The lift-out screen under the work floor of a wet blasting cabinet ends, at its underside, 266 mm short of the hopper's vertical back wall, and a chute must lead what falls there into the screen, yet come out by hand so that the sump can be hosed. At the level of the screen's underside the hopper's side walls are 485 mm apart and lean outward at 65.3° from the horizontal; the screen's rear side, 35 mm high, leans back at 40.8° and bears on the chute, and an overflow baffle reaches 38 mm above the same level, from the back wall to 198 mm in front of it. A bow handle with M6 threads 100 mm apart goes on top, the way out is a 185 mm gap between two floor bars, the load is only wet grit, and 200 chutes are needed a year.

A flat plate does this job. It slopes at 40.8°, so the screen's rear side lies flat on it, and it runs 352 mm up to the back wall.

It widens from 485 mm at the foot to 697 mm at the top, and its edges are bevelled to the hopper's side walls. Those walls close in downward, so the plate wedges at its height without ledges or screws. They don't stop it from sliding forward; the screen does, so the screen comes out first and the chute follows.

Glass mat and epoxy, laid by hand 6 mm thick in a frame with the bevels built in, suits 200 a year and does not rust. The underside passes 13 mm over the overflow baffle. Two Ø6.6 holes, 100 mm apart and 150 mm up from the foot, take the handle. Being flat, the chute slips endways between the floor bars.

The model, in build123d:

```python
"""Return chute. It faces the hopper's front slope, so that all that falls through the floor runs into the screen.
It lies on the side slopes, the screen keeps it against the back, and it lifts out to open the sump and the overflow's corner.
The origin is on the floor, at the middle of the cabinet's front; y runs to the rear and z up.
The hopper's back wall is at y = 848, and the screen's underside at z = 402."""

import math
from build123d import *

WIDTH = 900
DEPTH = 860
WALL = 6  # laminate of body and hopper
SIDE_X = WIDTH / 2
HOPPER_Z = 805
SUMP_Z = 180
LEDGE = 16
SUMP_FRONT, WELL_R = 745, 140
HOPPER_REAR = DEPTH - 2 * WALL
FRONT_SLOPE, SIDE_SLOPE = [math.degrees(math.atan2(HOPPER_Z - SUMP_Z, run)) for run in (SUMP_FRONT - WALL - LEDGE, SIDE_X - WALL - LEDGE - WELL_R)]
BAR_Y = (220, 430, 640, 830)
SCREEN_Y = (BAR_Y[1] + BAR_Y[2]) / 2
SCREEN_Z = 402
CHUTE_HANDLE_AT = 150  # up the chute from its foot
PUMP_HANDLE_PITCH = 100
CLEAR = {4: 4.5, 5: 5.5, 6: 6.6, 8: 9, 10: 11}


def drill_through(holes):
    """Drills the piece that is being built."""
    for diameter, wall, places in holes:
        with Locations(*places):
            Hole(diameter / 2, wall + 1)


def hopper_section(z):
    """Half width and front edge of the hopper's inside at a height."""
    share = (z - SUMP_Z) / (HOPPER_Z - SUMP_Z)
    return WELL_R + share * (SIDE_X - WALL - LEDGE - WELL_R), SUMP_FRONT + share * (WALL + LEDGE - SUMP_FRONT)


def hopper_form(grow):
    """The room in the hopper (grow 0) or its outside (grow WALL)."""
    (low_half, low_front), (high_half, high_front) = hopper_section(SUMP_Z), hopper_section(HOPPER_Z)
    wider = grow * math.hypot(1, (high_half - low_half) / (HOPPER_Z - SUMP_Z))
    longer = grow * math.hypot(1, (high_front - low_front) / (HOPPER_Z - SUMP_Z))
    rear = HOPPER_REAR + grow
    with BuildPart() as form:
        for z in (SUMP_Z - grow, HOPPER_Z):
            half, front = hopper_section(z)
            with BuildSketch(Plane((0, rear, z))):
                Rectangle(2 * (half + wider), rear - front + longer, align=(Align.CENTER, Align.MAX))
        loft(ruled=True)
    return form.part


CHUTE = Pos(0, 2 * SCREEN_Y - hopper_section(SCREEN_Z)[1], SCREEN_Z) * Rot(FRONT_SLOPE, 0, 0)
CHUTE_SEATS = [CHUTE * Pos(side * PUMP_HANDLE_PITCH / 2, CHUTE_HANDLE_AT) for side in (-1, 1)]
CHUTE_HOLES = [(CLEAR[6], WALL, CHUTE_SEATS)]
holes = CHUTE_HOLES

with BuildPart() as chute:
    with Locations(CHUTE):
        Box(WIDTH, DEPTH, WALL, align=(Align.CENTER, Align.MIN, Align.MAX))
    add(hopper_form(0), mode=Mode.INTERSECT)
    drill_through(holes)

result = chute.part
```
